Inside a servo motor's encoder, something has to carry the circuit board over the spinning glass disc and keep bearing grease off that disc. 40,000 a year.

Zero is the aluminium seat, at the bottom of a 75 mm bore; 90° points to the motor's connectors. The seat has M3 threads on a 63.5 mm circle at 110° and 290°. Two 2 mm dowels at radius 27.3 mm, 50° and 230°, stand up from it and locate the board; nothing else may.

The board is 60 mm across, with 2.6 mm screw holes on a 53 mm circle at 90°, 210° and 330°. Its underside must lie at 9.0 mm, within 0.1 mm, because its sensors read the disc across a 1 mm gap. The disc is 42 mm across and turns between 6 and 7 mm. Its hub is 14 mm thick where it comes through the seat, and widens to 26 mm from 4 mm up. The surroundings reach about 90 °C.

The height of 9.0 mm is what counts, at 90 °C as well, so I mould the base in PPS with 40% glass, which creeps and grows little.

Three posts rise to exactly 9.0 mm and take thread-forming screws in 1.85 mm cores. A ring wall round the disc stops at 8.8 mm, so the board rests on the posts alone. The wall runs about 2.6 mm clear of the disc. The floor is 2 mm thick, which leaves 2 mm under the hub's wide part, and its 16 mm hole clears the hub by 1 mm all round: little room for grease to pass.

Since the dowels must place the board, the base gives way to them. Its dowel holes are 2.3 mm, its screw holes 3.4 mm, and its rim is 74.65 mm in the 75 mm bore. A flat 0.8 mm deep on the rim takes the gate, so the stub left there can't touch the bore.

The model, in FreeCAD:

```python
"""Encoder base. Shuts the disc off from the bearing, and carries the board at its reading gap."""

import math
import FreeCAD as App
import Part
from FreeCAD import Vector

LEAD_IN = 0.5
NECK_BORE = 75
HUB_D = 14
BASE_PLAY = 0.35
BASE_T, BASE_H, BASE_WALL_R, BASE_PCD, BASE_ANGLES = 2, 9, 24.5, 63.5, (110, 290)
GATE_FLAT = 0.8  # a flat on the base's rim keeps the gate's stub off the bracket's bore
BOARD_PCD = 53
BOARD_ANGLES = (90, 210, 330)
BOARD_PIN_R = 27.3
BOARD_PIN_ANGLES = (50, 230)
BASE_PIN_HOLE = 2.3


def polar(radius, angle):
    return radius * math.cos(math.radians(angle)), radius * math.sin(math.radians(angle))


def lean(height, angle):
    return height * math.tan(math.radians(angle))


def pin(x, y, d, z0, z1, angle):
    """A drafted boss or core pin, d across at z0 and narrower at z1."""
    height = abs(z1 - z0)
    axis = Vector(0, 0, 1 if z1 > z0 else -1)
    return Part.makeCone(d / 2, d / 2 - lean(height, angle), height, Vector(x, y, z0), axis)


def around(radius, angles):
    return [polar(radius, a) for a in angles]


BASE_SCREWS = around(BASE_PCD / 2, BASE_ANGLES)
BOARD_SCREWS = around(BOARD_PCD / 2, BOARD_ANGLES)
BOARD_PINS = around(BOARD_PIN_R, BOARD_PIN_ANGLES)

rim, slope = (NECK_BORE - BASE_PLAY) / 2, lean(BASE_H, 1)
points = [(HUB_D / 2 + 1, 0), (rim - LEAD_IN, 0), (rim, LEAD_IN), (rim, BASE_T),
          (BASE_WALL_R + 0.8 + slope, BASE_T), (BASE_WALL_R + 0.8, BASE_H - 0.2),
          (BASE_WALL_R - 0.8, BASE_H - 0.2), (BASE_WALL_R - 0.8 - slope, BASE_T),
          (HUB_D / 2 + 1, BASE_T)]
profile = Part.Face(Part.makePolygon([Vector(u, 0, v) for u, v in points + points[:1]]))
part = profile.revolve(Vector(0, 0, 0), Vector(0, 0, 1), 360)

# the wall's two feet
feet = [e for e in part.Edges
        if isinstance(e.Curve, Part.Circle)
        and abs(e.CenterOfMass.z - BASE_T) < 1e-4
        and abs(e.Curve.Radius - BASE_WALL_R) < 2]
part = part.makeFillet(0.5, feet)

part = part.cut(Part.makeBox(5, 2 * NECK_BORE, BASE_H + 2, Vector(rim - GATE_FLAT, -NECK_BORE, -1)))

part = part.fuse([pin(x, y, 5.4, 1, BASE_H, 1) for x, y in BOARD_SCREWS]).removeSplitter()

holes = [pin(x, y, 1.85, BASE_H, BASE_T + 0.5, 0.5) for x, y in BOARD_SCREWS]
holes += [Part.makeCylinder(3.4 / 2, BASE_T + 2, Vector(x, y, -1)) for x, y in BASE_SCREWS]
holes += [Part.makeCylinder(BASE_PIN_HOLE / 2, BASE_T + 2, Vector(x, y, -1)) for x, y in BOARD_PINS]
part = part.cut(holes)

result = part
Part.show(result)
```
